A rubber safety edge is stuck round each end of a robot's base, and its ends would peel first. We want something to hold them down, 400 a year.
- The edge stands 17 mm out from a flat vertical steel skirt and is 30 mm high, with outer corners of 7 mm radius.
- Datum: the point on the skirt where the edge ends, at mid-height. The skirt is 3 mm thick and has two M3 threads right through it, 6 mm beyond the end and 7 mm above and below the middle.
- A side cover begins 13 mm beyond the end. A lamp lens begins 18 mm above the middle.
- The same piece should fit left and right ends.
- It gets knocked and mopped, and people's legs brush past it.

The shape is a deep hood on a solid foot, too awkward to mill and too few a year for a mould. It is printed in black nylon powder, which is tough and needs no paint.

The hood covers the last 16 mm of the rubber. Its pocket follows the edge's section but is 0.4 smaller all round, so tightening the screws pinches the rubber to the skirt. The walls are 2.4 thick and follow the edge's rounding, so the long corners are soft for a leg. A leg that brushes along the base meets the rims of the two end faces first, and the hood's stands 2 proud of the rubber; left square, they would scrape it. So the outer edge of both is rounded by 1, which leaves 1.4 of the hood's 2.4 wall flat at its mouth.

The foot is 12 long and stops 1 short of the side cover. The cap is 34 high, which leaves 1 under the lens. The two screw heads sink into bores 7 deep, with 12 of nylon beneath them, so an M3 x 16 screw fills the 3 mm skirt and stands 1 out behind it. The cap is symmetrical about mid-height, so turned over it fits the other end. Under the hood the edge probably won't sense a touch.

The part in CadQuery (millimetres):

```python
"""Edge cap, drawn in its place on the robot's left side, with the origin on the floor in the middle of the base.
The brief's datum is at x = 270, y = -259, z = 57; x points out from the skirt, z up, and the rubber runs from there towards -y."""

import cadquery as cq

CLEAR = {3: 3.4, 4: 4.5, 5: 5.5, 6: 6.6, 8: 9.0}


def both(*values):
    return [side * v for v in values for side in (-1, 1)]


BASE_W = 560
BUMPER_Z, BUMPER_H, BUMPER_OUT, BUMPER_Y, BUMPER_R = 57, 30, 7, -259, 7
EDGE_CAP_FOOT, EDGE_CAP_HOOD, EDGE_CAP_WALL, EDGE_CAP_PINCH, EDGE_CAP_BORE = 12, 16, 2, 0.4, (6.5, 7)  # a screwed cap pinches each end of a safety edge to the skirt
EDGE_CAP_ROUND = 1  # on the rims of both end faces, which a passing leg meets first
SKIRT_IN = 10
SKIRT_X = BASE_W / 2 - SKIRT_IN

EDGE_CAP_SCREWS = [(BUMPER_Y + EDGE_CAP_FOOT / 2, BUMPER_Z + z) for z in both(7)]  # y, z


def edge_block(y, length, grown=0):
    """The safety edge's section, where it lies on the left side of the skirt, run from y towards -y."""
    return (
        cq.Workplane("XZ", origin=(SKIRT_X, y, BUMPER_Z))
        .rect(SKIRT_IN + BUMPER_OUT + grown, BUMPER_H + 2 * grown, centered=(False, True))
        .extrude(length)
        .edges("|Y and >X")
        .fillet(BUMPER_R + grown)
    )


outside = edge_block(BUMPER_Y + EDGE_CAP_FOOT, EDGE_CAP_FOOT + EDGE_CAP_HOOD, EDGE_CAP_WALL)
inside = edge_block(BUMPER_Y, EDGE_CAP_HOOD, -EDGE_CAP_PINCH)

cap = (
    outside.faces("|Y")
    .edges("not <X")  # all but the edge on the skirt
    .fillet(EDGE_CAP_ROUND)
    .cut(inside)
)

result = (
    cap.copyWorkplane(cq.Workplane("YZ", origin=(BASE_W / 2 + BUMPER_OUT + EDGE_CAP_WALL, 0, 0)))
    .pushPoints(EDGE_CAP_SCREWS)
    .cboreHole(CLEAR[3], EDGE_CAP_BORE[0], EDGE_CAP_BORE[1])
)
```
